A cast duct carries a robot's motor cables round its shoulder. Its outer side is open so that fitters can lay and clip the cables. Something must close it.

- The opening is 410 × 98 mm with 30 mm corners. The flat, milled rim round it measures 438 × 126 mm, with 44 mm corners.
- Eight M5 threads lie in the rim, at ±52 and ±156 mm along it and ±56 mm across, from the middle.
- Keep out dust and splashes (IP54). The joint is set on liquid gasket.
- The lid faces the aisle, so it must bear knocks and a fitter's hand.
- It comes off only for cable work.
- 2,000 a year.

Everything here is flat, so a plain plate does the job. I cut it by laser from 3 mm S235 and paint it.

The outline follows the rim, 438 × 126 mm with 44 mm corners, so no edge stands out to catch a sleeve and the gasket has the rim's full width. Eight 5.5 mm holes match the threads. They lie 7 mm from the long edges, outside the opening, so the screws don't pierce the sealed space.

The screws are 104 mm apart along the sides, but the ends reach 63 mm past the last ones. There the stiffness of the 3 mm steel and the set gasket must keep the joint shut, which a splash test has to confirm.

The part in build123d (millimetres):

```python
"""Duct lid."""

import math
from build123d import *

WAYS = {"+X": (1, 0, 0), "-X": (-1, 0, 0), "+Y": (0, 1, 0), "-Y": (0, -1, 0), "+Z": (0, 0, 1), "-Z": (0, 0, -1)}


def facing(side, at=(0, 0, 0)):
    """The plane through a point that looks toward a side (a name or a vector)."""
    if isinstance(side, str):
        return Plane(at, (0, 1, 0) if side[1] == "X" else (1, 0, 0), WAYS[side])
    return Plane(at, z_dir=side)


SHOULDER_X = 150
SHOULDER_Z = 565
CLEAR = {3: 3.4, 4: 4.5, 5: 5.5, 6: 6.6, 8: 9, 10: 11, 12: 13.5, 16: 17.5}
DUCT_AT = (-95, 53, 372)
LID_T = 3
DUCT_L = math.hypot(SHOULDER_Z - DUCT_AT[2], SHOULDER_X - DUCT_AT[0])
DUCT_LID_SIZE = (DUCT_L + 126, 126, 44)
DUCT_LID_SCREWS = [(u * DUCT_L / 2, v * 56) for u in (-1, -1 / 3, 1 / 3, 1) for v in (-1, 1)]


def rounded_outline(corners):
    """A closed outline through corners (u, v, radius)."""
    with BuildSketch() as outline:
        with BuildLine():
            Polyline(*[c[:2] for c in corners], close=True)
        make_face()
        for u, v, radius in corners:
            if radius:
                fillet(outline.vertices().sort_by_distance((u, v, 0))[0], radius)
    face = outline.face()
    return face if face.normal_at().Z > 0 else -face


def prism(face, on, start, end, mode=Mode.ADD, taper=0):
    """Extrudes a face along a plane's normal, from one height to another."""
    extrude(on.offset(start) * face, abs(end - start), on.z_dir * math.copysign(1, end - start), taper=taper, mode=mode)


def plate_outline(w, h, r=0, at=(0, 0)):
    return rounded_outline([(at[0] + u * w / 2, at[1] + v * h / 2, r) for u, v in ((1, 1), (-1, 1), (-1, -1), (1, -1))])


def post(side, points, d, start, end, mode=Mode.ADD):
    """Cylinders at points, from one height to another along a side."""
    add([Solid.make_cylinder(d / 2, end - start, facing(side, at).offset(start)) for at in points], mode=mode)


def pierce(points, d, start, end):
    """Plain holes along z."""
    post("+Z", [(*at[:2], 0) for at in points], d, start, end, Mode.SUBTRACT)


def lid(outline, thickness, screws, size):
    """A flat lid with its screw holes."""
    prism(outline, Plane.XY, 0, thickness)
    pierce(screws, CLEAR[size], 0, thickness)


with BuildPart() as plate:
    lid(plate_outline(*DUCT_LID_SIZE), LID_T, DUCT_LID_SCREWS, 5)

result = plate.part
```
